An ultrasonic distance probe looks at a wall from a print unit that runs past it at 600 mm/s. It needs a mount that also shields it from knocks. Two per machine, 400 a year.

Datum: the top of the bracket it stands on, at the middle of the mount's upright face, with y toward the wall. The probe is threaded M18 x 1, held by two nuts 24 across flats. Its axis runs along y, 19 above the bracket. Its face stands at y = 23 and its body reaches back to y = -32. The bracket has M3 threads at 17 either side of the middle, at y = -14.

On one of the two mounts a small laser holder sits on top, at 38, fixed by two M3 screws from below at y = 11, 10 either side. Ink mist and strong UV light are about. Nothing may pass y = 30.

Folding gives the mount and the shield in one piece. The upright wall has an 18.3 hole at 19 high for the probe. From it a roof and two sides fold forward to y = 24, 1 mm past the probe's face, so a knock meets the steel first. The foot folds backward, under the probe's body, where its two screws can be reached from above on either side.

It is laser cut from 2 mm stainless 304, which needs no coating against ink and light. The hood is 46 wide, so the 24 mm nut turns freely between the sides. Roof and sides are cut short at the corners, which keeps the bends apart and needs no welding.

The roof has two 3.4 holes for the laser's holder. Both hoods get them, since one flat pattern is simpler than two.

CAD program (build123d, mm):

```python
"""Probe hood."""

from build123d import *

X, Y, Z = Vector(1, 0, 0), Vector(0, 1, 0), Vector(0, 0, 1)
CUT = Mode.SUBTRACT
BOTH = (-1, 1)
CLEARANCE = {3: 3.4, 4: 4.5, 5: 5.5, 6: 6.6, 8: 9}
HOOD_W = 46
HOOD_H = 38
HOOD_L = 24
HOOD_T = 2
LASER_BLOCK = (28, 18, 20)
LASER_Y = HOOD_L - LASER_BLOCK[1] / 2
HOOD_HOLES = [(s * 17, -14) for s in BOTH]


def at(point, way=Z, across=None):
    """The place of a piece whose z points along way, and whose x points across."""
    return Plane(origin=tuple(point), x_dir=across, z_dir=way).location


LASER_HOLES = [(s * 10, -4) for s in BOTH]


def span(mid, size):
    return mid - size / 2, mid + size / 2


def rect(us, vs, r=0):
    return [(us[0], vs[0], r), (us[1], vs[0], r), (us[1], vs[1], r), (us[0], vs[1], r)]


def outline(corners):
    """A sketch from corners (u, v) or (u, v, radius)."""
    with BuildSketch() as sketch:
        Polygon(*[c[:2] for c in corners], align=None)
        for radius in sorted({c[2] for c in corners if len(c) > 2 and c[2]}):
            fillet([sketch.vertices().sort_by_distance((*c[:2], 0))[0] for c in corners if c[2:] == (radius,)], radius)
    return sketch.sketch


def folded(path, t, r):
    """The section of sheet t thick that lies to the left of a path, with inside bend radius r."""
    points = [Vector(*p) for p in path]
    normals = [Z.cross(b - a).normalized() for a, b in zip(points, points[1:])]
    near, far = [], []
    for point, before, after in zip(points, normals[:1] + normals, normals + normals[-1:]):
        turn = before.cross(after).Z
        inner, outer = (0, 0) if abs(turn) < 1e-6 else (r + t, r) if turn > 0 else (r, r + t)
        other = point + (before + after) * (t / (1 + before.dot(after)))
        near.append((point.X, point.Y, inner))
        far.append((other.X, other.Y, outer))
    return near + far[::-1]


def prism(axis, shape, reach, mode=Mode.ADD):
    """Extrudes a sketch or corners, in (y, z), (x, z) or (x, y), between two coordinates of the third axis."""
    plane, way = {"x": (Plane.YZ, X), "y": (Plane.XZ, Y), "z": (Plane.XY, Z)}[axis]
    sketch = outline(shape) if isinstance(shape, list) else shape
    extrude(Pos(way * min(reach)) * (plane * sketch), amount=abs(reach[1] - reach[0]), dir=way, mode=mode)


def rod(d, zs, spots=((0, 0),), mode=Mode.ADD):
    with Locations(*[(x, y, sum(zs) / 2) for x, y in spots]):
        Cylinder(d / 2, abs(zs[1] - zs[0]), mode=mode)


def bore(d, mouths, way, depth):
    """Holes that open toward way."""
    with Locations(*[at(mouth, way) for mouth in mouths]):
        Cylinder(d / 2, depth, align=(Align.CENTER, Align.CENTER, Align.MAX), mode=CUT)


t, w = HOOD_T, HOOD_W / 2
with BuildPart() as p:
    prism("x", folded([(HOOD_L, HOOD_H), (0, HOOD_H), (0, 10)], t, t), span(0, HOOD_W - 4 * t - 2))
    prism("z", folded([(-w, HOOD_L), (-w, 0), (w, 0), (w, HOOD_L)], t, t), (2 * t + 3, HOOD_H - 2 * t - 1))
    prism("x", folded([(-21, 0), (t, 0), (t, 10)], t, t), span(0, HOOD_W - 4 * t - 2))
    prism("z", rect((-w, w), (-21, -6), 2), (0, t))
    bore(18.3, [(0, 0, HOOD_H / 2)], -Y, t)  # M18 x 1 probe
    rod(CLEARANCE[3], (0, t), HOOD_HOLES, CUT)
    rod(CLEARANCE[3], (HOOD_H - t, HOOD_H), [(x, LASER_Y + y) for x, y in LASER_HOLES], CUT)

result = p.part
```
